- Bridges the base of a microplate stacker from side to side. It carries three posts of the head and supports the far edge of the deck.
- Datum: x from the middle, y from the base's reader end, z from the deck's underside, in mm.
- Deck: 1.5 mm sheet, 416 wide, ending at y 473. It must lie flat and lift off without disturbing the head.
- Base: side lips 20 wide, tops at z 27, from y 479.5 to 519.5. Lower side lips, also 20 wide, with tops at z 0, carry the deck's sides and end at y 461.75; the shelf must stay clear of them. Beside the deck's edge the side walls stand 417 apart.
- Posts: feet at z 28.5. Two of 20 mm diameter at (±199, 487) have M5 screws passing down into the base; one of 16 mm at (−15.5, 487) is screwed from below with M5.
- Load on the middle post: 65 N, one magazine with its full stack.
- Indoors, wiped with 70% ethanol.
- 200 a year.

The middle post stands almost halfway along a 398 mm span, so this sheet has to work as a beam. The deck and the posts sit at different heights anyway, and the riser between the two levels supplies the depth.

It is 1.5 mm 5052 aluminium, laser-cut, folded twice and powder-coated. The Z section is 30 mm high, with a second moment of about 17,000 mm⁴. With 65 N in the middle it sags 65 × 398³ / (48 × 70,000 × 17,000) = 0.07 mm, or about double as the lopsided section also gives sideways. The top strip alone, 44.5 × 1.5 mm, has only 12.5 mm⁴ and would fold down.

The riser stands at y = 475 to 476.5, so the post's edge is 2.5 mm from it and the load goes nearly straight into the web.

The ledge starts at y = 462 and gives the deck 11 mm to lie on. No screw ties the two together there. At 416 mm the shelf drops between the side walls with 0.5 mm to spare at each end.

The model, in OpenSCAD:

```openscad
// Shelf.

$fn = 96;

T = 1.5;
R = 2;
HALF_W = 210;
DECK_Z = 76;
SHELF_Z = 103;
LEDGE_Y = 462;       // the deck lies on the shelf's ledge and lifts off alone
STEP_Y = 475;
SHELF_Y = 521;
POSTS = [for (x = [-199, 199]) [x, 487]];
MID_POST = [-15.5, POSTS[0][1]];
HOLE_D = 5.5;
eps = 0.01;

step = SHELF_Z - DECK_Z;

function arc(c, r, from, to, n = $fn / 4) =
    [for (i = [0 : n]) let (a = from + (to - from) * i / n) c + r * [cos(a), sin(a)]];

// A strip with two square bends, y across and z up
module section() {
    low = [STEP_Y - R, R];
    high = [STEP_Y + T + R, step - R];
    polygon(concat(
        [[LEDGE_Y, -T]],
        arc(low, R + T, -90, 0),
        arc(high, R, 180, 90),
        [[SHELF_Y, step], [SHELF_Y, step + T]],
        arc(high, R + T, 90, 180),
        arc(low, R, 0, -90),
        [[LEDGE_Y, 0]]
    ));
}

module shelf() {
    difference() {
        rotate([90, 0, 90])
            linear_extrude(2 * (HALF_W - 2), center = true)
                section();
        for (p = concat(POSTS, [MID_POST]))
            translate([p[0], p[1], step - eps])
                cylinder(d = HOLE_D, h = T + 2 * eps);
    }
}

shelf();
```
